- Job: hold the outer rings of a rotary table's main bearings down onto its block, without play.
- Datum: the block's top face and the table's axis.
- Bearings: a matched pair, 21 outside, top face 6.5 above the datum; the lowest 1.5 sits in the block. Only the outer rings may be touched, outside a 19.4 circle.
- Table: its 16.8 neck turns inside the bearing cap, and its underside passes 10.2 above the datum.
- Block: four M2 threads on a 16 x 19 rectangle, for low-head M2 x 12 screws with heads 3 across and 0.6 high.
- Host screw heads lie in 6 mm counterbores 18.5 from the axis and must be reachable from above.
- Load: 1.2 N m of tilt, or 45 N of thrust.
- Dust should stay inside. Quantity: 3,000 a year.

This is a round part with one precise seat, so I turn it from 6061-T6, mill the screw holes and grooves, and anodise it.

The seat is 21 across and 6.2 deep. With the bearings standing 6.5 above the block, the housing stops 0.3 short of it, and its screws always clamp the rings. The seat ends on a 19.4 shoulder, which touches the outer ring only. Above it the throat narrows to 17.6, leaving 0.4 round the turning neck as a narrow path for dust.

The outside is 29.5 across, 0.75 clear of the host's counterbores. At 9.5 high its top is 0.4 under the table, so the four M2 heads are sunk in 0.8 counterbores. Tilt loads them lightly: 1200 / 16 / 2 = 38 N each. Four vee grooves at right angles mark the rim.

The part in FreeCAD (millimetres):

```python
"""Bearing housing, built up from its underside: z = 0 lies 0.3 above the block's top face.

BODY_H, MAIN_Z, MAIN_TOP and HOUSING_Z are heights above the block's underside.
"""

import FreeCAD as App
import Part
from FreeCAD import Vector

EDGE = 0.2  # broken outer edges
LEAD_IN = 0.3  # chamfer at the mouths of the seat and the throat
BODY_H = 18
PAN_CLEAR_D = 2.2
PAN_CBORE_D = 3.3
MAIN_OD, MAIN_B = 21, 4
MAIN_Z = 16.5
MAIN_TOP = MAIN_Z + 2 * MAIN_B  # the pair may be 0.1 narrower
OUTER_SHOULDER_D = 19.4
RELIEF_DEPTH = 0.4
HOUSING_D, HOUSING_H = 29.5, 9.5
HOUSING_GAP = 0.3  # it lands on the outer rings before the body, so its screws always clamp them
HOUSING_Z = BODY_H + HOUSING_GAP
INDEX_COUNT, INDEX_DEPTH = 4, 0.5  # vee grooves
HOUSING_THROAT_D = 17.6
HOUSING_SCREWS, HOUSING_CBORE_DEPTH = (16, 19), 0.8  # over the block's M2 threads
HOUSING_SEAT_H = MAIN_TOP - HOUSING_Z


def half_section(*points):
    """A face through (radius, z) points, to revolve about z."""
    corners = [Vector(x, 0, z) for x, z in points]
    return Part.Face(Part.makePolygon(corners + corners[:1]))


r = HOUSING_D / 2
housing = half_section(
    (MAIN_OD / 2 + LEAD_IN, 0), (r - EDGE, 0), (r, EDGE), (r, HOUSING_H - EDGE), (r - EDGE, HOUSING_H),
    (HOUSING_THROAT_D / 2 + LEAD_IN, HOUSING_H), (HOUSING_THROAT_D / 2, HOUSING_H - LEAD_IN),
    (HOUSING_THROAT_D / 2, HOUSING_SEAT_H + RELIEF_DEPTH), (OUTER_SHOULDER_D / 2, HOUSING_SEAT_H + RELIEF_DEPTH),
    (OUTER_SHOULDER_D / 2, HOUSING_SEAT_H), (MAIN_OD / 2, HOUSING_SEAT_H), (MAIN_OD / 2, LEAD_IN),
).revolve(Vector(0, 0, 0), Vector(0, 0, 1), 360)

groove = Part.Face(Part.makePolygon([
    Vector(r + INDEX_DEPTH, 0, 0), Vector(r, INDEX_DEPTH, 0), Vector(r - INDEX_DEPTH, 0, 0),
    Vector(r, -INDEX_DEPTH, 0), Vector(r + INDEX_DEPTH, 0, 0),
])).extrude(Vector(0, 0, HOUSING_H))
for i in range(INDEX_COUNT):
    housing = housing.cut(groove.rotated(Vector(0, 0, 0), Vector(0, 0, 1), i * 360 / INDEX_COUNT))

for x in (-HOUSING_SCREWS[0] / 2, HOUSING_SCREWS[0] / 2):
    for y in (-HOUSING_SCREWS[1] / 2, HOUSING_SCREWS[1] / 2):
        housing = housing.cut(Part.makeCylinder(PAN_CLEAR_D / 2, HOUSING_H, Vector(x, y, 0)))
        housing = housing.cut(Part.makeCylinder(
            PAN_CBORE_D / 2, HOUSING_CBORE_DEPTH, Vector(x, y, HOUSING_H - HOUSING_CBORE_DEPTH)))

result = housing
Part.show(result)
```
